Under a delivery robot a flat cover, 194 x 234 mm, closes the opening through which the battery comes out, and this part must keep splashed water and salt out of the 2 mm gap between cover and tray. From the opening's centre, the opening reaches ±49 across and ±104 along; six screws stand at ±87 across and at -92, 0 and 92 along, each in a spacer 10 mm across and 2 high that sets the gap. A drain valve in the cover at 59 across and 90 along must stay inside the sealed area, and the joint is opened whenever a dealer changes the battery; 100 are needed a year.

Closed-cell EPDM foam suits a joint that is opened now and then: it takes up unevenness at low pressure and soaks up no water. I take it 3 mm thick, so the 2 mm spacers squeeze it by a third, however hard the screws are tightened. It is self-adhesive and stays on the cover, and it is laser-cut, which needs no tool at 100 a year.

The outline is the cover's own. Inside, the frame is cut back to ±72 across, well clear of the opening, so that water can run over the cover to the drain at 59. Along the robot there is less room, and the end strips are 12 mm wide.

The long sides are 25 mm wide because the screws pass through them. Each 10 mm hole fits round its spacer and leaves 10 mm of foam toward the inside, so water can't get from a spacer to the opening. Where the screws go on through the tray, sealant under their heads keeps it out.

The part in FreeCAD (millimetres):

```python
"""Belly gasket. Closed-cell foam; it seals round the screws' spacers too. The opening's centre lies at x = 0, y = 20."""

import FreeCAD as App
import Part
from FreeCAD import Vector

SIDES = (1, -1)
SHEET = 3
TRAY_HALF = 105
SEAL_T = 3
TRAY_IN = TRAY_HALF - SHEET
RAIL = 30
BELLY_SCREW_Y = (-72, 20, 112)
RAIL_X = TRAY_IN - RAIL / 2
BATTERY = (94, 204, 108)
BATTERY_Y = 20


def centred(wide, long, r, middle):
    """A plate of the seal's thickness about middle, its upright edges rounded."""
    u, v = middle
    plate = Part.makeBox(wide, long, SEAL_T, Vector(u - wide / 2, v - long / 2, 0))
    return plate.makeFillet(r, [e for e in plate.Edges if e.BoundBox.ZLength > SEAL_T / 2])


BELLY_HOLES = [(s * RAIL_X, y) for s in SIDES for y in BELLY_SCREW_Y]

gasket = centred(2 * RAIL_X + 20, BATTERY[1] + 30, 8, (0, BATTERY_Y))
opening = centred(2 * RAIL_X - RAIL, BATTERY[1] + 6, 7, (0, BATTERY_Y))
holes = [Part.makeCylinder(10 / 2, SEAL_T, Vector(x, y, 0)) for x, y in BELLY_HOLES]

result = gasket.cut([opening] + holes)
Part.show(result)
```
